Design the fixed base of a small assembly robot, 400 a year. Wiring enters at the back and climbs the middle. Datum: shoulder axis and stand face (z = 0); the arm points to -x.

- Stand: M10 screws at x -116.5 and 88.5, y ±82.5; 8 mm dowel at x -131.5. The plate is 300 x 250.
- Reducer flange, 118 across, at z 214: 50 mm pilot, with 8.5 depth for a tube flange under it; eight M8 x 30 from below on a 96 circle; 6 mm dowel at x 48.
- A stop dog sweeps above z 212 outside radius 64. It pushes a steel slider (radii 62 to 82, 24° long, 12.5 high, top at 215.5) 35° each way from +y onto 8 mm high rubber buffers; metal must stop it 4° later.
- Socket panel at x 70: M4 at y ±50, z 42 and 180.
- Through the deck: the cable tube's liner, 32 across, on the axis; an 11 mm way to the reducer's grease outlet, at 45° from +x on the 96 circle.
- Under the deck, at z 193: two M4 at x ±5.5, y -69 for the harness bracket; one M4 at x 32, y 0 for earth.
- Bottom plate, 2 mm thick on a gasket, sunk into the foot: 14 M3.

Peaks: 500 N m about the axis, 200 N m tilting. Oil mist.

The base is a hollow column with a way through it, so I sand cast it in A356 round one core, have it solution treated and aged to T6, and mill the faces. The column has a radius of 93 and an 8 mm wall. Seven 5 mm ribs tie the wall to the deck.

The deck is 18 thick under the reducer. After 2 mm of spot-facing, an M8 x 30 passes 16 and has 14 left for the flange's thread. Outside the flange the deck drops to z 211, clear of the dog.

The slider's pocket goes down to z 203 and leaves 7 mm of deck. A notch along its inner wall holds a buffer at each end; the shoulder beside that is the metal stop. There 500 / 0.075 = 6.7 kN bears on about 6.3 x 8 mm, or 133 MPa. That is close to what the alloy yields at, so the pocket is inspected after a crash.

The foot is relieved by 1 mm between its corners, so that it rests beside its four screws and round the dowel.

The part in FreeCAD (millimetres):

```python
"""Pedestal."""

import math

import FreeCAD as App
import Part
from FreeCAD import Vector

SHOULDER = (0, 0)
J1_RANGE = 180
J1_STOP = J1_RANGE + 2
PEDESTAL_TOP = 211
J1_FACE = 214
FOAM = 2
DRAFT = 1.3  # degrees, castings and mouldings
SLOPE = math.tan(math.radians(DRAFT))
RIB = 5
LEAD_IN = 0.5  # chamfer of bores and spigots
CLEAR = {3: 3.4, 4: 4.5, 5: 5.5, 6: 6.6, 8: 9, 10: 11}
PITCH = {3: 0.5, 4: 0.7, 5: 0.8, 6: 1, 8: 1.25, 10: 1.5}


def circle_of(centre, diameter, count, start=0.0):
    """Places evenly spaced on a bolt circle."""
    turns = [math.radians(start + 360 * k / count) for k in range(count)]
    return [(centre[0] + diameter / 2 * math.cos(t), centre[1] + diameter / 2 * math.sin(t)) for t in turns]


def polar(centre, radius, bearing):
    return centre[0] + radius * math.cos(math.radians(bearing)), centre[1] + radius * math.sin(math.radians(bearing))


def both_sides(*places):
    return [(x, side * y) for x, y in places for side in (1, -1)]


FOOT_PLAN = (-144.3, 116.3, 113, 113, 126, 126, 0.98, 0.98)
FOOT_H, FOOT_RELIEF = 22, 1
FOOT_HOLES, FOOT_HOLE, FOOT_SEAT, FOOT_SEAT_Z = both_sides((-116.5, 82.5), (88.5, 82.5)), 11, 20, 19
FOOT_PADS = (-100, 72, 65)  # the corner pads begin at these x and this y
FOOT_DOWEL, FOOT_DOWEL_D, FOOT_DOWEL_PAD = (-131.5, 0), 8, 22  # 8 H7, 8 deep
COLUMN_R, COLUMN_WALL, COLUMN_TOP, TOP_RING_R, TOP_BOSS_R = 93, 8, 204, 87, 63
SKIRT = ((28, (-118, 99, 101, 101, 112, 97, 0.6, 0.55)), (157, (-98, 96, 96, 96, 94, 94, 0.58, 0.55)))
SKIRT_CREASE = [(-120, 139), (-32, 155), (-22, 151), (22, 48), (34, 38), (120, 31)]
SKIRT_BLEND = [(-120, 42), (120, 31)]  # where the skirt begins to run out into the foot
PEDESTAL_DECK, SPOT_DEPTH = 196, 2  # underside
SPOT_FACE = {6: 12, 8: 14}  # under screw heads
PEDESTAL_RIBS, PEDESTAL_RIB_R = (75, 110, 145, 180, 215, 250, 285), 73
PANEL_X, PANEL_SEAT = 70, (33, 193)
PANEL_SCREWS = [(y, z) for y in (-50, 50) for z in (42, 180)]
PANEL_PLACE = App.Placement(Vector(PANEL_X, 0, 0), App.Rotation(Vector(1, 1, 1), 120))  # x along y, y along z, facing +x
WINDOW_HALF, WINDOW_Z, WINDOW_LUG, WINDOW_REBATE, WINDOW_DEPTH = 50, (44, 178), 6, 4.5, 14
BOTTOM_R = 91
BOTTOM_FLAT = 62
BOTTOM_SEAT = 6
BOTTOM_RIM = 10
BOTTOM_SCREWS = both_sides(*[(86 * math.cos(math.radians(a)), 86 * math.sin(math.radians(a))) for a in (64, 90, 116, 141, 167)], (57, 20), (57, 58))
CLAMP_SCREWS, CLAMP_PAD = [(x, -69) for x in (-5.5, 5.5)], 193  # the harness bracket hangs from a pad under the deck
EARTH_BOSS, EARTH_SEAT = (32, 0), 193  # under the deck
LINER_D = 32
PILOT_D = 50
TUBE_POCKET = 8.5
OUTLET_ACCESS = 11
J1 = dict(at=SHOULDER, face=J1_FACE, pcd=96, screw=8, outlet=45)
J1["screws"] = circle_of(J1["at"], J1["pcd"], 8, 22.5)
J1["dowel"] = (J1["at"][0] + J1["pcd"] / 2, 0)
J1["drain"] = polar(J1["at"], J1["pcd"] / 2, J1["outlet"])
DOWEL_D = 6
DOWEL_DEPTH = 9
PANEL_THREAD = 9
EARTH_THREAD = 11
CLAMP_THREAD = 12
STOP_PAD_T = 8
J1_DOG_BEARING = 270
J1_DOG_HALF = 21
POCKET_BEARING, POCKET_RADII, POCKET_FLOOR, POCKET_CORNER = J1_DOG_BEARING - 180, (62, 82), PEDESTAL_TOP - STOP_PAD_T, 3.5
SLIDER_HALF = 12
SLIDER_TRAVEL = J1_STOP - 180 + J1_DOG_HALF + SLIDER_HALF
J1_BUFFER_W, J1_BUFFER_ARC, J1_BUFFER_GIVE = 10, 12, 4  # its notch's width; degrees between its round ends, and until the slider lands on the pocket's end
POCKET_HALF, J1_BUFFER_R = SLIDER_TRAVEL + SLIDER_HALF + J1_BUFFER_GIVE, POCKET_RADII[0] + J1_BUFFER_W / 2
GLUE_LINE = 0.1  # round the stops' buffers
J1_BUFFER_AT = SLIDER_TRAVEL + SLIDER_HALF + math.degrees(math.asin((J1_BUFFER_W / 2 - GLUE_LINE) / J1_BUFFER_R)) + J1_BUFFER_ARC / 2
MARK_D, MARK_DEPTH, MARK_H, INDEX_H = 5, 1.5, 4, 17  # zero marks: at zero the notches on the far side of each joint line up
BASE_BRACKET_Y, BASE_BRACKET_HALF = (-75, -60, -22), 11  # tip of the top flange, web, tip of the foot


def on_plan(plan, u):
    """The point of a plan's far half: u runs over the nose (0 to 1), the side (to 2) and the tail (to 3)."""
    nose, tail, wn, wt, ln, lt, kn, kt = plan
    a, b = nose + ln, tail - lt
    flare = 1.7 * (wt - wn) / (b - a)
    arcs = ([(nose, 0), (nose + SLOPE * kn * wn, kn * (wn - flare * ln / 2)), (a - kn * ln, wn - flare * kn * ln), (a, wn)],
            [(a, wn), (a + (b - a) / 3, wn + flare * (b - a) / 3), (b - (b - a) / 3, wt), (b, wt)],
            [(b, wt), (b + kt * lt, wt), (tail - SLOPE * kt * wt, kt * wt), (tail, 0)])
    k = min(int(u), 2)
    t = u - k
    weights = ((1 - t) ** 3, 3 * t * (1 - t) ** 2, 3 * t * t * (1 - t), t**3)
    return [sum(w * p[i] for w, p in zip(weights, arcs[k])) for i in (0, 1)]


def inset(plan, by):
    nose, tail, wn, wt, ln, lt, kn, kt = plan
    return nose + by, tail - by, wn - by, wt - by, max(ln - by, 2), max(lt - by, 2), kn, kt


def plan_at(wall, z):
    (z0, low), (z1, high) = wall
    return [a + (b - a) * (z - z0) / (z1 - z0) for a, b in zip(low, high)]


def height_at(crease, x):
    k = max(sum(x > p[0] for p in crease[:-1]) - 1, 0)
    (x0, z0), (x1, z1) = crease[k : k + 2]
    return z0 + (z1 - z0) * (x - x0) / (x1 - x0)


def ring(wall, crease, inward=0.0, up=0.0, corner=False):
    """A line round a body: on a wall (or one plan), along a crease (or at one height). A corner is rounded off between its neighbours."""
    return dict(wall=wall if len(wall) == 2 else ((0, wall), (1, wall)), crease=crease if isinstance(crease, list) else [(0, crease), (1, crease)],
                inward=inward, up=up, corner=corner)


def bezier_edge(poles):
    curve = Part.BezierCurve()
    curve.setPoles(poles)
    return curve.toShape()


def bezier_face(rows):
    surface = Part.BezierSurface()
    surface.increase(len(rows) - 1, len(rows[0]) - 1)
    for i, row in enumerate(rows, 1):
        for j, pole in enumerate(row, 1):
            surface.setPole(i, j, pole)
    return surface.toShape()


def lofted(rings, guide):
    """A solid lofted upward through rings, the same on both sides of y = 0. The creases' x is read on the guide plan."""
    stations = [0, 1, 2, 3]
    for x in sorted({x for r in rings for x, _ in r["crease"][1:-1]}):
        low, high = 0, 3
        for _ in range(40):
            low, high = ((low + high) / 2, high) if on_plan(guide, (low + high) / 2)[0] < x else (low, (low + high) / 2)
        stations += [low] if min(abs(low - u) for u in stations) > 0.01 else []
    stations.sort()

    def point(r, u, side):
        z = height_at(r["crease"], on_plan(guide, u)[0]) + r["up"]
        x, y = on_plan(inset(plan_at(r["wall"], z), r["inward"]), u)
        return Vector(x, side * y, z)

    def poles(r, u0, u1, side):
        a, b, c, d = (point(r, u0 + (u1 - u0) * k / 3, side) for k in range(4))
        return [a, (b * 18 + d * 2 - a * 5 - c * 9) / 6, (c * 18 + a * 2 - d * 5 - b * 9) / 6, d]

    spans = [(u0, u1, side) for u0, u1 in zip(stations, stations[1:]) for side in (1, -1)]
    lines = [k for k, r in enumerate(rings) if not r["corner"]]
    faces = [bezier_face([poles(r, *span) for r in rings[a : b + 1]]) for a, b in zip(lines, lines[1:]) for span in spans]
    for r in (rings[0], rings[-1]):
        edges = [bezier_edge(poles(r, *span)) for span in spans]
        faces.append(Part.Face(Part.Wire(Part.sortEdges(edges)[0])))
    return Part.Solid(Part.Shell(faces))


def grown(points, by):
    """An anticlockwise polygon with its sides moved out."""
    out = []
    for before, here, after in zip([points[-1], *points], points, [*points[1:], points[0]]):
        a = Vector(here[0] - before[0], here[1] - before[1], 0).normalize()
        b = Vector(after[0] - here[0], after[1] - here[1], 0).normalize()
        out.append((here[0] + by * (a.y + b.y) / (1 + a.dot(b)), here[1] - by * (a.x + b.x) / (1 + a.dot(b))))
    return out


def polygon(points):
    return Part.makePolygon([*points, points[0]])


def across(profile, flare=0.0, half=130):
    """An anticlockwise side profile (x, z) drawn across the arm; it grows by flare on its way from the middle to each side."""
    levels = ((-half, flare), (0, 0), (half, flare)) if flare else ((-half, 0), (half, 0))
    return Part.makeLoft([polygon([Vector(x, y, z) for x, z in grown(profile, by)]) for y, by in levels], True, True)


def post(place, diameter, z0, z1):
    """A round boss or bore from z0 up to z1."""
    return Part.makeCylinder(diameter / 2, z1 - z0, Vector(*place, z0))


def block(x0, x1, y0, y1, z0, z1):
    return Part.makeBox(x1 - x0, y1 - y0, z1 - z0, Vector(x0, y0, z0))


def turned(profile, place=(0, 0)):
    """A profile (radius, z) revolved about an upright axis."""
    face = Part.Face(polygon([Vector(place[0] + r, place[1], z) for r, z in profile]))
    return face.revolve(Vector(*place, 0), Vector(0, 0, 1), 360)


def bore(place, diameter, mouth, floor, lead=LEAD_IN):
    """A bore from its mouth to its floor, with a lead-in."""
    r, way = diameter / 2, math.copysign(1, floor - mouth)
    return turned([(0, mouth), (r + lead, mouth), (r, mouth + way * lead), (r, floor), (0, floor)], place)


def tap_drill(size):
    return {3: 2.5, 4: 3.3, 5: 4.2, 6: 5, 8: 6.8, 10: 8.5}[size]


def tapped(placement, places, size, depth):
    """Blind threads into a plane, against its normal; the drill goes three pitches deeper."""
    r, drilled = tap_drill(size) / 2, depth + 3 * PITCH[size]
    profile = [(0, 0), (size / 2, 0), (size / 2, -depth), (r, -depth), (r, -drilled), (0, -drilled - 0.6 * r)]
    return [turned(profile, place).transformed(placement.toMatrix()) for place in places]


def dowel_hole(place, diameter, mouth, floor):
    """Reamed to its floor, with a lead-in; the drill goes 2 deeper."""
    r, way = diameter / 2, math.copysign(1, floor - mouth)
    return turned([(0, mouth), (r + 0.3, mouth), (r, mouth + 0.3 * way), (r, floor), (r - 0.1, floor), (r - 0.1, floor + 2 * way), (0, floor + (2 + 0.6 * (r - 0.1)) * way)], place)


def tapped_from_below(z, places, size, depth):
    return tapped(App.Placement(Vector(0, 0, z), App.Rotation(Vector(1, 0, 0), 180)), [(x, -y) for x, y in places], size, depth)


def output_seat(joint, underside):
    """What is machined in the deck that a reducer's output flange is screwed to."""
    at, face = joint["at"], joint["face"]
    return [bore(at, PILOT_D, face, face - TUBE_POCKET), post(at, LINER_D + 1, underside - 5, face), dowel_hole(joint["dowel"], DOWEL_D, face, face - DOWEL_DEPTH),
            post(joint["drain"], OUTLET_ACCESS, underside - 5, face),
            *[post(p, CLEAR[joint["screw"]], underside - 5, face) for p in joint["screws"]],
            *[post(p, SPOT_FACE[joint["screw"]], underside - 1, underside + SPOT_DEPTH) for p in joint["screws"]]]


def mark_place(centre, radius):
    return centre[0], centre[1] + radius - MARK_DEPTH + MARK_D / 2


def zero_mark(centre, radius, z0, z1):
    """An upright notch in the far side of a round face."""
    return post(mark_place(centre, radius), MARK_D, z0, z1)


def bottom_outline(less=0.0):
    r, flat, corner = BOTTOM_R - less, BOTTOM_FLAT - less, 10
    x = flat - corner
    y = math.sqrt((r - corner) ** 2 - x**2)  # centres of the rounded corners
    k = r / (r - corner)
    half = math.atan2(y, x) / 2
    dx, dy = corner * math.cos(half), corner * math.sin(half)
    edges = [Part.Arc(Vector(k * x, k * y, 0), Vector(-r, 0, 0), Vector(k * x, -k * y, 0)).toShape(),
             Part.Arc(Vector(k * x, -k * y, 0), Vector(x + dx, -y - dy, 0), Vector(flat, -y, 0)).toShape(),
             Part.LineSegment(Vector(flat, -y, 0), Vector(flat, y, 0)).toShape(),
             Part.Arc(Vector(flat, y, 0), Vector(x + dx, y + dy, 0), Vector(k * x, k * y, 0)).toShape()]
    return Part.Face(Part.Wire(edges))


def window(depth, more=0.0):
    """The opening behind the rear panel, with a lug left round each screw."""
    (z0, z1), y = WINDOW_Z, WINDOW_HALF
    dy, (low, high) = PANEL_SCREWS[-1][0] - WINDOW_LUG, (PANEL_SCREWS[0][1] + WINDOW_LUG, PANEL_SCREWS[1][1] - WINDOW_LUG)
    half = [(dy - 8, z0), (y, low + 3), (y, high - 3), (dy - 8, z1)]
    outline = grown([*half, *[(-y, z) for y, z in half[::-1]]], more)
    opening = Part.Face(polygon([Vector(PANEL_X, y, z) for y, z in outline])).extrude(Vector(-depth, 0, 0))
    return opening.makeFillet(7 + more, [e for e in opening.Edges if e.BoundBox.XLength > depth / 2])


def slider_pocket():
    """At each end a notch along its inner wall holds a buffer; the shoulder beside that is the hard stop."""
    inner, outer = POCKET_RADII
    shoulder, end = J1_BUFFER_R + J1_BUFFER_W / 2, J1_BUFFER_AT + J1_BUFFER_ARC / 2
    corner_r = outer - POCKET_CORNER
    corner = POCKET_HALF - math.degrees(math.asin(POCKET_CORNER / corner_r))

    def at(radius, turn):
        return Vector(*polar((0, 0), radius, POCKET_BEARING + turn), POCKET_FLOOR)

    def step(radius, turn):
        return Vector(*polar((0, 0), radius, POCKET_BEARING + turn), 0)

    edges = [Part.Arc(at(inner, -end), at(inner, 0), at(inner, end)).toShape(),
             Part.Arc(at(outer, -corner), at(outer, 0), at(outer, corner)).toShape()]
    for side in (1, -1):
        tip = at(J1_BUFFER_R, side * end) + step(J1_BUFFER_W / 2, side * (end + 90))
        wall_end = at(math.sqrt(corner_r**2 - POCKET_CORNER**2), side * POCKET_HALF)
        middle = at(corner_r, side * corner) + step(POCKET_CORNER, side * (corner + POCKET_HALF + 90) / 2)
        edges += [Part.Arc(at(inner, side * end), tip, at(shoulder, side * end)).toShape(),
                  Part.Arc(at(shoulder, side * end), at(shoulder, side * (end + POCKET_HALF) / 2), at(shoulder, side * POCKET_HALF)).toShape(),
                  Part.LineSegment(at(shoulder, side * POCKET_HALF), wall_end).toShape(),
                  Part.Arc(wall_end, middle, at(outer, side * corner)).toShape()]
    return Part.Face(Part.Wire(Part.sortEdges(edges)[0])).extrude(Vector(0, 0, J1_FACE - POCKET_FLOOR))


def pedestal_outside():
    skirt_foot = plan_at(SKIRT, 28)
    core = (-COLUMN_R, COLUMN_R, COLUMN_R, COLUMN_R, COLUMN_R - 2, COLUMN_R - 2, 0.55, 0.55)
    foot = lofted([ring(FOOT_PLAN, -8), ring(FOOT_PLAN, 12), ring(FOOT_PLAN, FOOT_H - 1, corner=True), ring(FOOT_PLAN, FOOT_H, 7),
                   ring(skirt_foot, FOOT_H + 1.5, 0, corner=True), ring(SKIRT, SKIRT_BLEND), ring(SKIRT, SKIRT_CREASE, up=1),
                   ring(core, SKIRT_CREASE, 3, up=7), ring(core, 170, 20)], skirt_foot)
    column = turned([(0, 15), (COLUMN_R, 15), (COLUMN_R, COLUMN_TOP), (TOP_RING_R, COLUMN_TOP + 2.5), (TOP_RING_R, 222), (0, 222)])
    outside = foot.fuse(column).removeSplitter()
    return outside.cut(across([(PANEL_X + 3, PANEL_SEAT[0] + 1), (125, 15), (125, PANEL_SEAT[1] + 7), (PANEL_X + 3, PANEL_SEAT[1] - 1)], 130 * SLOPE))  # flat for the panel


def pedestal_room():
    r = COLUMN_R - COLUMN_WALL
    core = (-r, r, r, r, r - 2, r - 2, 0.55, 0.55)
    mouth = inset(core, r - BOTTOM_R + BOTTOM_RIM)
    room = lofted([ring(mouth, -8), ring(mouth, 17), ring(SKIRT, [(-120, 34), (120, 19)], COLUMN_WALL + 1), ring(SKIRT, SKIRT_CREASE, COLUMN_WALL + 1, up=-9),
                   ring(core, SKIRT_CREASE, up=-1), ring(core, PEDESTAL_DECK - 8), ring(core, PEDESTAL_DECK, corner=True), ring(core, PEDESTAL_DECK, 8)], plan_at(SKIRT, 28))
    room = room.cut(across([(BOTTOM_FLAT - BOTTOM_RIM, -10), (120, -10), (120, 210), (PANEL_X - 9, 210), (PANEL_X - 9, 34), (BOTTOM_FLAT - BOTTOM_RIM, 20)]))
    rib = across([(r + 5, 10), (120, 10), (120, PEDESTAL_DECK + 1), (PEDESTAL_RIB_R - 4, PEDESTAL_DECK + 1), (PEDESTAL_RIB_R, 40)], half=RIB / 2)
    room = room.cut([rib.rotated(Vector(0, 0, 0), Vector(0, 0, 1), turn) for turn in PEDESTAL_RIBS])
    room = room.cut(block(-BASE_BRACKET_HALF - 1, BASE_BRACKET_HALF + 1, -r - 2, BASE_BRACKET_Y[1] - 2, CLAMP_PAD, PEDESTAL_DECK + 1))
    room = room.cut([post(EARTH_BOSS, 11, EARTH_SEAT, PEDESTAL_DECK + 1),
                     *[post(p, 12, -WINDOW_DEPTH - 1, 0).transformed(PANEL_PLACE.toMatrix()) for p in PANEL_SCREWS]])
    return room.removeSplitter()


front, rear, side = FOOT_PADS
pedestal = pedestal_outside()
pedestal = pedestal.cut([pedestal_room(), block(-160, 130, -130, 130, -10, 0), post(SHOULDER, 200, J1_FACE, 225)])
pedestal = pedestal.cut(turned([(TOP_BOSS_R, PEDESTAL_TOP), (100, PEDESTAL_TOP), (100, 225), (TOP_BOSS_R, 225)]))
# relief between the corner pads
relief = block(-160, 160, -side, side, 0, FOOT_RELIEF).fuse(block(front, rear, -130, 130, 0, FOOT_RELIEF)).removeSplitter()
pedestal = pedestal.cut(relief.cut(post(FOOT_DOWEL, FOOT_DOWEL_PAD, 0, FOOT_RELIEF)))
pedestal = pedestal.cut(bottom_outline(-0.5).extrude(Vector(0, 0, BOTTOM_SEAT)))
pedestal = pedestal.cut([*tapped_from_below(BOTTOM_SEAT, BOTTOM_SCREWS, 3, 7), dowel_hole(FOOT_DOWEL, FOOT_DOWEL_D, 0, FOOT_DOWEL_D)])
pedestal = pedestal.cut([post(p, FOOT_HOLE, 0, 30) for p in FOOT_HOLES])
pedestal = pedestal.cut([post(p, FOOT_SEAT, FOOT_SEAT_Z, 40) for p in FOOT_HOLES])
pedestal = pedestal.cut([*output_seat(J1, PEDESTAL_DECK), *tapped_from_below(CLAMP_PAD, CLAMP_SCREWS, 4, CLAMP_THREAD)])
pedestal = pedestal.cut(slider_pocket())
pedestal = pedestal.cut(zero_mark(SHOULDER, COLUMN_R, COLUMN_TOP - INDEX_H, PEDESTAL_TOP))
pedestal = pedestal.cut(zero_mark(SHOULDER, TOP_RING_R, PEDESTAL_TOP - MARK_H, PEDESTAL_TOP))
pedestal = pedestal.cut(block(PANEL_X, 130, -100, 100, *PANEL_SEAT))
pedestal = pedestal.cut(window(WINDOW_DEPTH))
pedestal = pedestal.cut(window(FOAM, WINDOW_REBATE))
pedestal = pedestal.cut([*tapped(PANEL_PLACE, PANEL_SCREWS, 4, PANEL_THREAD), *tapped_from_below(EARTH_SEAT, [EARTH_BOSS], 4, EARTH_THREAD)])

result = pedestal.removeSplitter()
Part.show(result)
```
